This plate is the base of an indoor delivery robot, 200 a year, and fits inside a cover spanning x = ±223 and y = -238 to 255 mm, measured from midway between the drive wheels. It carries four castor bridges at (±140, ±165), each with M5 screws at ±69, ±16 and a castor swinging 110 across, 400 N in all; four guide rods with 9 mm spigots at (±120, ±46); M8 posts at (±180, ±100); and M5 bumper guides at (±204, -105) and (±24, -205). M4 screws from above sit at (±72, -92), (±72, 110), (±29, -161), (±206, ±90), (±206, ±120), (±76, 232) and (±106, 232), and leads pass at (±96, -82). Each wheel must come out downward with its brake and clamp (tyre 150 diameter from x = 168 out, brake 96 in to 140, clamp and axle 50 in to 98), and an 82 mm bumper tab, 12 deep with its studs, rises at y = -135; in use it floats 3 mm to each side and is pushed 4 mm back, with its studs above the plate.

Everything in the chassis takes its place from this plate, so it is one flat piece: 436 x 478 mm of 6 mm mild steel, laser cut, then drilled and tapped in a jig and powder coated. The threads and the rods' holes are plugged for the coating: 0.07 mm of powder on the wall would close a 9.1 mm hole to 8.96 mm, too tight for a spigot.

Six millimetres give the M4 and M5 screws a full thread without nuts, and hold the rods' spigots in 9.1 mm holes. The castor openings are 116 mm, 3 mm clear of the swing all round.

Each side has a stepped notch that follows wheel, brake and clamp, with 2 to 4 mm to spare at each end. One wide notch would cut away the steel that holds the rods. The most loaded section, 184 mm between the notches, sees 200 N x 165 mm = 33 N m with the robot at rest, about 30 MPa.

The bumper's tab passes a 90 x 15 mm slot, which leaves room for its sideways float.

The part in CadQuery (millimetres):

```python
"""Bottom plate."""

import cadquery as cq


def pair(x, *rest):
    return [(x, *rest), (-x, *rest)]


def grid(x, y, centre=(0, 0)):
    return [(centre[0] + i * x, centre[1] + j * y) for i in (1, -1) for j in (-1, 1)]


CLEAR = {3: 3.4, 4: 4.5, 5: 5.5, 6: 6.6, 8: 9}
STUD_L = 12
PLATE_T = 6
PLATE_HALF, PLATE_FRONT, PLATE_REAR, PLATE_R = 218, -234, 244, 60
WHEEL_NOTCH, BRAKE_NOTCH, AXLE_NOTCH = (158, 77), (137, 52), (92, 28)  # inner end and half length; a wheel comes out downward through all three
CASTOR_X, CASTOR_Y, CASTOR_OPENING = 140, 165, 116
MOUNT_SCREW = (69, 16)
CASTORS = grid(CASTOR_X, CASTOR_Y)
MOUNT_SCREWS = [p for centre in CASTORS for p in grid(*MOUNT_SCREW, centre)]
GLOW_HOLES = pair(96, -82)
PLATE_SLEEVE_HOLE = 6
CAGE_SCREWS = pair(72, -92) + pair(72, 110)
SKIRT_INSET = 12
SKIRT_SCREW_YS, SKIRT_REAR_SCREW_XS = (90, 120), (76, 106)
SKIRT_SCREWS = [p for y in SKIRT_SCREW_YS for p in grid(PLATE_HALF - SKIRT_INSET, y)] + [p for x in SKIRT_REAR_SCREW_XS for p in pair(x, PLATE_REAR - SKIRT_INSET)]
BUMPER_FLOAT = 3
CARRIER_T = 2
TAB_Y = -139
TAB_HALF = 41
GUIDES = pair(204, -105) + pair(24, -205)
SWITCH_PLATE_Y = TAB_Y - 18
SWITCH_PLATE_SCREWS = pair(29, SWITCH_PLATE_Y - 4)
SLIDE_X = 120
ROD_Y = 46
ROD_HOLE = 9.1
RODS = grid(SLIDE_X, ROD_Y)
POSTS = grid(180, 100)


def outline(corners, thickness):
    """A plate with (x, y, radius) corners, counterclockwise."""
    body = cq.Workplane("XY").polyline([c[:2] for c in corners]).close().extrude(thickness)
    for radius in sorted({c[2] for c in corners}):
        places = {c[:2] for c in corners if c[2] == radius}
        body = (
            body.edges("|Z")
            .filter(lambda e: (round(e.Center().x, 3), round(e.Center().y, 3)) in places)
            .fillet(radius)
        )
    return body


def mirrored(corners):
    """The corners of the +x half of an outline, and those of the other half."""
    return [*corners, *[(-c[0], *c[1:]) for c in corners[::-1]]]


def drill(body, diameter, centres):
    """The body with through holes at the centres."""
    return body.cut(cq.Workplane("XY").pushPoints(centres).circle(diameter / 2).extrude(PLATE_T))


PLATE_TAPS = {4: SKIRT_SCREWS + SWITCH_PLATE_SCREWS + CAGE_SCREWS, 5: MOUNT_SCREWS + GUIDES}

notch = [(*AXLE_NOTCH, 8), (BRAKE_NOTCH[0], AXLE_NOTCH[1], 3), (*BRAKE_NOTCH, 3), (WHEEL_NOTCH[0], BRAKE_NOTCH[1], 3), (*WHEEL_NOTCH, 8), (PLATE_HALF, WHEEL_NOTCH[1], 3)]
half = [(PLATE_HALF, PLATE_FRONT, PLATE_R), *[(x, -y, r) for x, y, r in notch[::-1]], *notch, (PLATE_HALF, PLATE_REAR, PLATE_R)]
plate = outline(mirrored(half), PLATE_T)
plate = drill(plate, CASTOR_OPENING, CASTORS)

# the bumper's tab comes up through here, with its studs
tab_slot = (
    cq.Workplane("XY")
    .box(2 * (TAB_HALF + BUMPER_FLOAT + 1), STUD_L + 3, PLATE_T, centered=(True, True, False))
    .edges("|Z")
    .fillet(1)
    .translate((0, TAB_Y - CARRIER_T + STUD_L / 2, 0))
)
plate = plate.cut(tab_slot)

plate = drill(plate, CLEAR[8], POSTS)
plate = drill(plate, ROD_HOLE, RODS)
plate = drill(plate, PLATE_SLEEVE_HOLE, GLOW_HOLES)
for d, centres in PLATE_TAPS.items():
    plate = drill(plate, d, centres)

result = plate
```
